This plate is the right wall, seen from the front, of a tracked robot's hull, in mud and rain outside and dry inside; 40 are needed a year. With y rearward from midway between the axles and z up from the ground, it carries 60 mm axle housings at y ±258.75, z 95 (four M4 on 70 mm), a motor bell at y 190.7, z 113.2 (three M5 and two 4 mm dowels, 39.25 mm out), a wheel beam (M5 at y ±50 and ±138, z 61) and a belt tensioner (M5 at y 103 and 137, z 127). It also joins the nose (M5 at y −310, z 102 and 140), fore deck (M5 at y −289, −264 and −238, z 159; 6 mm dowels at y −300 and −224, z 160, pressed into both parts, their holes reamed through the two together once the hull is screwed up), tail at y 316, deck at z 171 and floor at z 53, and takes 130 N m and 500 N from the fore deck under recoil.

The bearings, motor and arm all rely on this wall for their positions, so I mill it from one 12 mm plate of 6061-T6, on both faces, and anodise it. At 40 a year no tooling is needed.

The recoil moment becomes 130 / 0.076 = 1.7 kN on each fore-deck dowel. Over 6 × 12 mm of hole that is about 24 MPa.

Three bays and a round recess behind the motor are cut from inside down to a 3.5 mm skin. The bays stop 14 mm below the deck's rim, which leaves full thickness round the deck screws' holes, 10.2 mm deep. The rear bay stops lower still, at z 118, to leave metal behind the tensioner's screws.

Threads for the housings, beam and tensioner are blind, so water can't follow them in. The lower corners are cut at 45° to suit the bent floor.

The part in CadQuery (millimetres):

```python
"""Right side plate."""

import math
import cadquery as cq

PITCH = {4: 0.7, 5: 0.8}  # ISO 261
CLEARANCE = {5: 5.5}  # ISO 273, medium
LEAD_IN = 0.5
PRESS = 0.02
DOWEL_SLIP = 4.05
WASHER = 1
GASKET = 1


def polar(radius, angle):
    return radius * math.cos(math.radians(angle)), radius * math.sin(math.radians(angle))


LUG_PITCH = 22.5
SPROCKET_TEETH = 24
MAIN_LUGS = 70
AXLE_Y, AXLE_Z = (MAIN_LUGS - SPROCKET_TEETH) * LUG_PITCH / 4, 95
BEAM = 8
TENSIONER_Y = 120
SLIDE_SCREW_AT = (17, 127)
HULL_X, INNER_X, EDGE_X, BAY_FLOOR = 171, 159, 164.5, 3.5
END_Y = 316
CREASE_Y = -230
TAIL_Y = 324
FLOOR_Z, CHIN_Z, RIM_Z, DECK_Z, BROW_Z, FORE_Z = 53, 78, 171, 175, 164, 153
BELLY, BEND_R, DECK = 3, 4, 3
KNEE_Y = END_Y - (CHIN_Z - FLOOR_Z)
FORE_DECK_DOWELS = [(y, FORE_Z + 7) for y in (-300, -224)]  # they take the arm's pitching moment into the side plates

# The track motor's seat
TRACK_CENTRES = 1.5 * (52 + 42) / 2
BELL_OUTSIDE, BELL_INSIDE, BELL_SCREW_ANGLE = 88, 69, 110
TRACK_MOTOR_ANGLE = 165  # where the motor lies round its axle
HOUSING_PILOT = 60

AXLES = [(end * AXLE_Y, AXLE_Z) for end in (-1, 1)]
dy, dz = polar(TRACK_CENTRES, TRACK_MOTOR_ANGLE)
BELL_Y, BELL_Z = AXLE_Y + dy, AXLE_Z + dz


def round_bell(*angles):
    """Points on the bell's flange, with angles counted from the motor's direction."""
    ring = [polar((BELL_OUTSIDE + BELL_INSIDE) / 4, TRACK_MOTOR_ANGLE + a) for a in angles]
    return [(BELL_Y + y, BELL_Z + z) for y, z in ring]


def tapped_holes(body, plane, points, m, length, grip, lift=0):
    """Threads with the tap drill's run-out under them."""
    thread_depth = length - grip - lift + 1.6 * PITCH[m]
    return (
        body.copyWorkplane(cq.Workplane(plane))
        .pushPoints(points)
        .cboreHole(m - PITCH[m], m, thread_depth, thread_depth + 1.6 * PITCH[m])
    )


# Both planes have x along the hull, y up from the ground and z outward
inner = cq.Plane(origin=(INNER_X, 0, 0), xDir=(0, 1, 0), normal=(1, 0, 0))
outer = cq.Plane(origin=(HULL_X, 0, 0), xDir=(0, 1, 0), normal=(1, 0, 0))

plate = (
    cq.Workplane(inner)
    .polyline([(-END_Y, CHIN_Z), (-KNEE_Y, FLOOR_Z), (KNEE_Y, FLOOR_Z), (END_Y, CHIN_Z), (END_Y, RIM_Z),
               (CREASE_Y, RIM_Z), (CREASE_Y, DECK_Z), (-END_Y, BROW_Z)])
    .close()
    .extrude(HULL_X - INNER_X)
)
plate = plate.faces("<Z").edges("|X").fillet(BEND_R + 1)
plate = (
    plate.edges("|X")
    .edges(cq.selectors.NearestToPointSelector(((INNER_X + HULL_X) / 2, CREASE_Y, RIM_Z)))
    .fillet(2.5)
)

# Bays in the inner face
bay_depth = HULL_X - BAY_FLOOR - INNER_X
bay_bottom = FLOOR_Z + 14
for y0, y1, top in [(-214, -102, RIM_Z - 14), (-96, 96, RIM_Z - 14), (102, 138, SLIDE_SCREW_AT[1] - 9)]:
    bay = (
        cq.Workplane(inner)
        .center((y0 + y1) / 2, (bay_bottom + top) / 2)
        .rect(y1 - y0, top - bay_bottom)
        .extrude(bay_depth)
        .edges("|X")
        .fillet(10)
    )
    plate = plate.cut(bay)
plate = plate.cut(
    cq.Workplane(inner).center(BELL_Y, BELL_Z).circle((BELL_INSIDE - 6) / 2).extrude(bay_depth)
)

# Axle housings: fitting bores with a lead-in at the mouth
plate = (
    plate.copyWorkplane(cq.Workplane(outer))
    .pushPoints(AXLES)
    .cskHole(HOUSING_PILOT, HOUSING_PILOT + 2 * LEAD_IN, 90)
)
housing_screws = [(y + a, z + b) for y, z in AXLES for a, b in [(35, 0), (0, 35), (-35, 0), (0, -35)]]
plate = tapped_holes(plate, outer, housing_screws, 4, 14, 7)

# Dowels of the motor's bell
plate = plate.cut(
    cq.Workplane(inner).pushPoints(round_bell(-51, 51)).circle(DOWEL_SLIP / 2).extrude(7)
)

# Through holes: bell, fore deck and nose
side_screws = round_bell(-BELL_SCREW_ANGLE, 0, BELL_SCREW_ANGLE)
side_screws += [(y, FORE_Z + 6) for y in (-289, -264, -238)]
side_screws += [(6 - END_Y, z) for z in (102, 140)]
plate = (
    plate.copyWorkplane(cq.Workplane(outer))
    .pushPoints(FORE_DECK_DOWELS)
    .hole(6 - PRESS)
    .pushPoints(side_screws)
    .hole(CLEARANCE[5])
)

# Deck screws
rim = cq.Plane(origin=(EDGE_X, 0, RIM_Z), xDir=(1, 0, 0), normal=(0, 0, 1))
plate = tapped_holes(plate, rim, [(0, -206 + 76 * k) for k in range(7)], 4, 12, DECK + GASKET)

# Belly screws, along the floor and in the slopes at its ends
floor = cq.Plane(origin=(EDGE_X, 0, FLOOR_Z), xDir=(0, 1, 0), normal=(0, 0, -1))
plate = tapped_holes(plate, floor, [(y, 0) for y in (-180, -90, 0, 90, 180)], 4, 10, BELLY)
for end in (-1, 1):
    slope = cq.Plane(origin=(EDGE_X, end * (KNEE_Y + 14), FLOOR_Z + 14), xDir=(1, 0, 0), normal=(0, end, -1))
    plate = tapped_holes(plate, slope, [(0, 0)], 4, 10, BELLY)

# Tail screws
tail = cq.Plane(origin=(EDGE_X, END_Y, 0), xDir=(0, 0, 1), normal=(0, 1, 0))
plate = tapped_holes(plate, tail, [(z, 0) for z in (100, 160)], 4, 16, TAIL_Y - END_Y)

# Beam and slide screws
beam_screws = [(s * y, FLOOR_Z + 8) for s in (-1, 1) for y in (50, 138)]
slide_screws = [(TENSIONER_Y + s * SLIDE_SCREW_AT[0], SLIDE_SCREW_AT[1]) for s in (-1, 1)]
plate = tapped_holes(plate, outer, beam_screws + slide_screws, 5, 16, BEAM, WASHER)

result = plate
```
